This part is the body of a DO-5 stud diode: terminal, heat path and foundation for the chip. 120,000 a year.

Measure from the seat, which is pressed on a 2 mm copper plate with a 6.6 hole. Below the plate come a 0.97 washer and a 6.8 lock nut, 1/4-28 UNF, tightened to 3.15–3.85 N·m. DO-5 allows a stud of 10.7 to 11.5 and a hexagon of about 17 across flats.

Above the seat, a moulded tube of 14.1 bore and 16 outside stands at 2.4 and must be centred. A 7 mm molybdenum disc is soldered on at 4.6, in a furnace above 290 °C. The tube is then filled with epoxy. A lead pulls and twists on that epoxy with up to 23 N, and none of this may reach the chip above the disc. The part passes 40 A rms and 25 W.

At 3.85 N·m the stud carries 3.85/(0.2 × 0.00635) = 3.0 kN, or 129 MPa on 23.5 mm² of thread. Pure copper softened in the furnace yields near 60 MPa, so the part is CuCr1Zr.

It is cold headed, because turning it from hexagon bar would waste about 70% of the alloy. The thread is rolled and stops 1.5 mm short of the seat, inside the plate. The 11.1 stud shows 1.3 mm beyond the nut.

The hexagon is 17.1 across flats and 2.4 high, with 195 mm² bearing on the plate. A 13.8 spigot, 0.6 high, centres the tube with 0.15 mm of play a side. The pedestal's six flats, 10 across, stop the epoxy from turning. A groove below them, 0.8 wide and cut to 9 mm diameter, stops it from lifting. Seat, groove and chip face are turned in one chucking, so they run true. Nickel takes the solder.

CAD program (FreeCAD, mm):

```python
"""Diode base."""

import math

import FreeCAD as App
import Part
from FreeCAD import Vector

STUD_D = 6.35
STUD_L = 11.1
STUD_CHAMFER = 0.6
HEX_AF, HEX_D, HEX_H, HEX_CHAMFER = 17.1, 18.5, 2.4, 0.3
SPIGOT_D, SPIGOT_TOP = 13.8, 3  # centres the case
PEDESTAL_AF, PEDESTAL_D, PEDESTAL_TOP = 10, 11.2, 4.6  # its flats keep the resin from turning
KEY_D, KEY_W = 9, 0.8  # groove that keeps the resin from lifting


def base_profile(stud_d=STUD_D, stock=0):
    """Half section of the diode base, from the stud's tip to the top of the pedestal, with stock on seat and pedestal."""
    return [(0, -STUD_L), (STUD_D / 2 - STUD_CHAMFER, -STUD_L), (stud_d / 2, STUD_CHAMFER - STUD_L), (stud_d / 2, -stock),
            (HEX_AF / 2, -stock), (HEX_D / 2, HEX_CHAMFER), (HEX_D / 2, HEX_H), (SPIGOT_D / 2, HEX_H), (SPIGOT_D / 2, SPIGOT_TOP),
            (PEDESTAL_D / 2, SPIGOT_TOP), (PEDESTAL_D / 2, PEDESTAL_TOP + stock), (0, PEDESTAL_TOP + stock)]


def hex_prism(af, z, height):
    """Upright hexagonal prism with corners on the x axis, from its width across flats."""
    r = af / 2 / math.cos(math.pi / 6)
    points = [Vector(r * math.cos(i * math.pi / 3), r * math.sin(i * math.pi / 3), z) for i in range(6)]
    return Part.Face(Part.makePolygon(points + points[:1])).extrude(Vector(0, 0, height))


points = [Vector(x, 0, z) for x, z in base_profile()]
profile = Part.Face(Part.makePolygon(points + points[:1]))
base = profile.revolve(Vector(0, 0, 0), Vector(0, 0, 1), 360)

seat = Vector(0, 0, SPIGOT_TOP)
key = Part.makeCylinder(PEDESTAL_D / 2, KEY_W, seat).cut(Part.makeCylinder(KEY_D / 2, KEY_W, seat))
base = base.cut(key).removeSplitter()

base = base.common(hex_prism(HEX_AF, -STUD_L, 2 * STUD_L)).removeSplitter()

pedestal_h = PEDESTAL_TOP - SPIGOT_TOP
around = Part.makeCylinder(SPIGOT_D / 2, pedestal_h, seat).cut(hex_prism(PEDESTAL_AF, SPIGOT_TOP, pedestal_h))
base = base.cut(around).removeSplitter()

result = base
Part.show(result)
```
